Last gear of a cat toy's wheel drive: it sits on the steel wheel shaft and turns at about 370 rpm. If a cat holds the wheel, it sees 21 mN m, either way.

The shaft has a knurled seat 3 mm across, below a collar 5.6 mm across. From the collar's lower face, downward: the driving pinion (acetal, 9 teeth, module 0.4, 20 degrees, shift +0.4, 8.3 mm away) reaches from -0.3 to 2.35 mm, where its own larger gear begins. Another gear's teeth begin at 2.3 mm, and its plain hub, 2.3 mm across and 8.3 mm from the shaft, runs past this one. The reduction is 33:9. Greased and closed in. Each toy takes two, so 200,000 a year.

The room below the collar is 2.3 mm, so I make the gear 1.9 mm wide and seat it against the collar, leaving 0.4 mm to the nearest teeth. It has 33 teeth of module 0.4, shifted by -0.4 to match the pinion. That keeps its tips to 13.7 mm across, and they pass the neighbouring hub by 0.3 mm.

At 21 mN m the tooth load is 21/6.6 = 3.2 N. The tooth is 0.56 mm thick at its root and 0.9 mm tall, which gives a form factor of 0.56²/(6 x 0.9 x 0.4) = 0.145. With the load at the tip the root sees 3.2/(1.9 x 0.4 x 0.145) = 29 MPa while the wheel is held. Moist PA6 yields at about 45 MPa, so it bears this, and PA6 also runs well against the acetal pinion. Moulding gives the teeth without any cutting.

The bore is 2.9 mm, 0.1 mm under the seat, so the knurl presses into the plastic and carries the torque both ways without a key. The gear is a plain disc with no hub, because the collar already locates it.

CAD program (build123d, mm):

```python
"""Output gear. z = 0 is the face against the collar and z runs downward from it, so the bore's lead-in goes onto the shaft first."""

import functools
import math
from build123d import *

LEAD_IN = 0.3  # chamfer at the mouths of bores and pockets
MODULE, PRESSURE, SHIFT = 0.4, 20, 0.4
THINNING, DEDENDUM = {SHIFT: 0.04, -SHIFT: 0.09}, {SHIFT: 1.4, -SHIFT: 1.25}  # of a pinion's and a wheel's teeth
OUTPUT_Z = 33


def polar(r, angle):
    return (r * math.cos(math.radians(angle)), r * math.sin(math.radians(angle)))


AXLE = (0, 0)
OUTPUT_W = 1.9
GEAR_SEAT_D = 3
KNURL_PRESS = 0.1
CUT = Mode.SUBTRACT


def turned(points, axis=Axis.Z, mode=Mode.ADD):
    """Revolves a polygon: (radius, z) about Z, or (X, radius) about X."""
    with BuildSketch(Plane.XZ, mode=Mode.PRIVATE) as section:
        with BuildLine():
            Polyline(*points, close=True)
        make_face()
    return revolve(section.sketch, axis, mode=mode)


def hole(at, d, start, end, plane=Plane.XY, slope=0):
    """A hole along the plane's normal, with a lead-in at its mouth."""
    depth, foot = abs(end - start), Plane(plane.from_local_coords((*at, start)), plane.x_dir, plane.z_dir * (end - start))
    with BuildPart() as core:
        turned([(0, 0), (d / 2 + LEAD_IN, 0), (d / 2, LEAD_IN), (d / 2 - slope * depth, depth), (0, depth)])
    add(foot * core.part, mode=CUT)


def teeth(count, shift):
    """An involute spur gear with a tooth on +x."""
    pitch_r, angle = MODULE * count / 2, math.radians(PRESSURE)
    base_r, tip_r, root_r = pitch_r * math.cos(angle), pitch_r + MODULE * min(1 + shift, 1.25), pitch_r - MODULE * (DEDENDUM[shift] - shift)
    involute = lambda r: math.tan(math.acos(min(base_r / r, 1))) - math.acos(min(base_r / r, 1))
    thick = MODULE * (math.pi / 2 + 2 * shift * math.tan(angle)) - THINNING[shift]
    half = lambda r: math.degrees(thick / (2 * pitch_r) + involute(pitch_r) - involute(r))
    radii = [max(base_r, root_r) + (tip_r - max(base_r, root_r)) * share for share in (0, 0.2, 0.55, 1)]
    with BuildSketch() as gear:
        with BuildLine():
            for middle in (360 * k / count for k in range(count)):
                for way in (-1, 1):
                    Spline(*[polar(r, middle + way * half(r)) for r in radii])
                    if root_r < base_r:
                        Line(polar(root_r, middle + way * half(root_r)), polar(base_r, middle + way * half(root_r)))
                Line(polar(tip_r, middle - half(tip_r)), polar(tip_r, middle + half(tip_r)))
                ThreePointArc(polar(root_r, middle + half(root_r)), polar(root_r, middle + 180 / count), polar(root_r, middle + 360 / count - half(root_r)))
        make_face()
    return gear.sketch


@functools.cache
def make_output_gear():
    with BuildPart() as gear:
        extrude(teeth(OUTPUT_Z, -SHIFT), OUTPUT_W)
        hole(AXLE, GEAR_SEAT_D - KNURL_PRESS, 0, OUTPUT_W)
    return gear.part


result = make_output_gear()
```
